- The fixed friction face for a spring-applied brake on a lift's vertical screw.
- Datum: the screw's axis and the top of the head plate below.
- It stands on four pillars, 41 mm high, at ±80 and ±85 mm from the axis, each with an M8 screw from above.
- A pulley hub 48 mm across turns through its middle and ends 51 mm up. The brake's disc, 119 mm across, sits on it; the friction face must lie 0.2 mm below the disc when the brake is off.
- Three M6 screws on a 132 mm circle, the first at 30°, hold the brake's body to it.
- Torque: 32 N·m, mostly holding, with rare stops from full speed.
- Room: 113 mm from the axis along the ±80 direction, 104 mm along the other.
- Belt dust, no oil. 50 a year.

The heights fix the thickness: 51 − 0.2 − 41 = 9.8 mm. I laser cut the plate from C45, which wears better under a brake lining than mild steel, and grind its top to that size. Grinding gives the disc a flat face, so it neither drags when released nor grips on one spot.

The outline is 188 × 198 mm. That is 14 mm beyond each pillar's centre, with corners of 14 mm round them, and it stays inside the room on all sides. The middle hole is 52 mm, 2 mm clear of the turning hub all round.

The M6 threads are cut straight into the plate, where they get 1.6 diameters. The torque puts 32 / (3 × 0.066) = 162 N on each screw. The steel is blackened, which adds almost no thickness to the ground face. Blackening is normally sealed with oil, though, and oil on this face would let the brake slip under the load. The plate must be washed free of it with solvent before the brake goes on.

CAD program (CadQuery, mm):

```python
"""Brake plate. Its ground top is the face that the screw's brake rubs on.

The origin is on the screw's axis, at the plate's underside, 41 mm above the head plate; x is the direction of the pillars' 80 mm.
"""

import cadquery as cq

CLEAR = {3: 3.4, 4: 4.5, 5: 5.5, 6: 6.6, 8: 9, 10: 11}
SCREW_HUB_D = 48
SCREW_BRAKE_PCD = 132
BRAKE_PILLARS = (160, 170)
BRAKE_PLATE_T = 9.8

plate = (
    cq.Workplane("XY")
    .rect(BRAKE_PILLARS[0] + 28, BRAKE_PILLARS[1] + 28)
    .extrude(BRAKE_PLATE_T)
    .edges("|Z")
    .fillet(14)
)

holes = (
    cq.Workplane("XY")
    .circle((SCREW_HUB_D + 4) / 2)
    .rarray(*BRAKE_PILLARS, 2, 2)
    .circle(CLEAR[8] / 2)
    .extrude(BRAKE_PLATE_T)
)

brake_screws = (
    cq.Workplane("XY")
    .polarArray(SCREW_BRAKE_PCD / 2, 30, 360, 3)
    .circle(6 / 2)
    .extrude(BRAKE_PLATE_T)
)

result = plate.cut(holes).cut(brake_screws)
```
